The controller ball of a coding toy is closed by a single screw at the bottom of a deep well. Cover the well's mouth, so that the ball looks whole and dirt stays out.

From the ball's centre: the skin has a radius of 27 mm. A recess with round ends, 10.2 x 7.6 mm, has its flat floor at 25.6 mm. In the middle of that floor is a 5.4 mm hole, 2.5 mm deep, which then narrows to the screw's bore.

No load beyond handling and drops. It has to stay in when the ball is shaken or rolled, yet a repairer must be able to prise it out and put it back. Small tolerances between the two mouldings should not matter. We need 40,000 a year.

Something that holds by itself, comes out again and forgives tolerances should be soft, so I choose TPE, injection moulded.

The head is 10 x 7.4 mm, 0.1 mm clear of the recess all round, and so the recess keeps it from turning. Its top follows a radius of 27.1 mm, practically flush with the ball.

A round stem does the holding. It is 5.68 mm in the 5.4 mm hole, a squeeze of 0.28 mm. A 3.2 mm bore up the stem leaves a 1.2 mm wall that can give inward, so the squeeze stays gentle if the hole comes out small. The stem is 2.3 mm long and stops 0.2 mm short of the step, so the head always seats first.

The mould is two plain plates that part under the head, without slides.

The part in CadQuery (millimetres):

```python
"""Screw cap."""

import cadquery as cq

BALL_R = 27
WALL = 2
CAP_L, CAP_W, CAP_SEAT, CAP_STEM, CAP_STEM_L = 10, 7.4, 25.6, 5.4, 2.5

seat = cq.Workplane("XY", origin=(0, 0, CAP_SEAT))

stem = (
    seat.circle(CAP_STEM / 2 + 0.14)
    .circle(CAP_STEM / 2 - 1.1)
    .extrude(-(CAP_STEM_L - 0.2))
)

cap = (
    seat.slot2D(CAP_L, CAP_W)
    .extrude(WALL)
    .intersect(cq.Workplane("XY").sphere(BALL_R + 0.1))
    .union(stem)
)

result = cap
```
